- Carries a stepper motor beside a ball screw that it drives by a toothed belt of fixed length.
- Datum: screw axis, on the end block's outer face.
- Motor: nominal axis y = 86.6, z = 8.5; pilot 38.1, four screws M4 on a 47.14 square; 1.05 kg, 76 long, lying back along the block.
- The motor must shift 2 outward to tension the belt and 6 inward to slip it over the pulley flanges.
- End block: M5 threads, 9 deep, at (-48, -3), (-48, 25), (-22, 25), (18, 25).
- A lock nut, 16 across flats, turns on the screw and stands 8.4 out of the block.
- A sheet cover closes over the edges: inside y = -68.8 to 127.8, z = -21.3 to 38.8. Its M3 screws enter 4 from the block's face, on top at y = -34 and 89, and at the near end at z = 8.5.
- Belt force up to 133 N.
- 240 a year.

Moving the whole plate tensions the belt, so the motor itself can sit in a close bore. Four slots, 5.5 wide with 8 mm between end centres, give the 2 mm out and 6 mm in.

The plate is milled from 6061-T6, 196 x 60 x 8 mm. Eight millimetres gives the motor's M4 screws their thread and leaves 2.5 mm each side of the M3 threads in the edges, which hold the cover.

The screw passes through a 34 mm bore. The lock nut's corners reach 9.2 mm from the axis, so with the plate 6 mm in, 17 - 9.2 - 6 = 1.8 mm remains.

Friction holds the tension. Four M5 screws at about 5 kN each and a friction of 0.15 resist 3 kN, against a belt force of 133 N.

CAD program (CadQuery, mm):

```python
"""Motor plate. Slides on its slots to tension the belt.

The screw axis is at y = 16, z = 23 here, and the end block's outer face at x = 0.
"""

import math
import cadquery as cq

PITCH = {3: 0.5, 4: 0.7, 5: 0.8, 6: 1, 8: 1.25, 10: 1.5}
CLEAR = {3: 3.4, 4: 4.5, 5: 5.5, 6: 6.6, 8: 9, 10: 11}
LEAD_IN = 0.5


def grid(xs, ys):
    return [(x, y) for x in xs for y in ys]


def row(count, pitch, middle=0):
    return [middle + (k - (count - 1) / 2) * pitch for k in range(count)]


SCREW_Y = 16
SCREW_Z = 23
PULLEY_TEETH = 30
BELT_PITCH = 3
BELT_TEETH = 88
BELT_C = (BELT_TEETH - PULLEY_TEETH) * BELT_PITCH / 2
MOTOR_Z = 31.5
MOTOR_PILOT = 38.1
MOTOR_PITCH = 47.14
MOTOR_Y = SCREW_Y + math.sqrt(BELT_C**2 - (MOTOR_Z - SCREW_Z) ** 2)
MOTOR_SCREWS = grid(row(2, MOTOR_PITCH, MOTOR_Y), row(2, MOTOR_PITCH, MOTOR_Z))
PLATE_T, PLATE_BORE, PLATE_SCREWS = 8, 34, [(-32, 20), (-32, 48), (-6, 48), (34, 48)]
PLATE_SLIDE = (-2, 6)  # the motor goes 2 out to tension the belt, and 6 in to let it over the pulleys' flanges
HOOD_Y = (-54, 145)
HOOD_Z = (0.5, 63)
HOOD_T = 1.2
HOOD_SCREWS = (-18, 105)


def tapped(body, face, size, spots, depth):
    return (
        body.faces(face)
        .workplane(origin=(0, 0, 0))
        .pushPoints(spots)
        .hole(size, depth)
        .pushPoints(spots)
        .hole(round(size - PITCH[size], 1), depth + 3 * PITCH[size])
    )


ys, zs = (HOOD_Y[0] + HOOD_T, HOOD_Y[1] - HOOD_T - 0.4), (HOOD_Z[0] + HOOD_T + 0.4, HOOD_Z[1] - HOOD_T)
plate = (
    cq.Workplane("YZ", origin=(0, ys[0], zs[0]))
    .rect(ys[1] - ys[0], zs[1] - zs[0], centered=False)
    .extrude(-PLATE_T)
    .faces(">X")
    .workplane(origin=(0, 0, 0))
    .pushPoints([(y + sum(PLATE_SLIDE) / 2, z) for y, z in PLATE_SCREWS])
    .slot2D(PLATE_SLIDE[1] - PLATE_SLIDE[0] + CLEAR[5], CLEAR[5])
    .cutThruAll()
    .pushPoints([(SCREW_Y, SCREW_Z)])
    .hole(PLATE_BORE)
    .pushPoints([(MOTOR_Y, MOTOR_Z)])
    .cskHole(MOTOR_PILOT + 0.1, MOTOR_PILOT + 0.1 + 2 * LEAD_IN, 90)
    .pushPoints(MOTOR_SCREWS)
    .hole(4)
)
plate = tapped(plate, ">Z", 3, grid([-PLATE_T / 2], HOOD_SCREWS), 6)
plate = tapped(plate, "<Y", 3, [(-PLATE_T / 2, MOTOR_Z)], 6)

result = plate
```
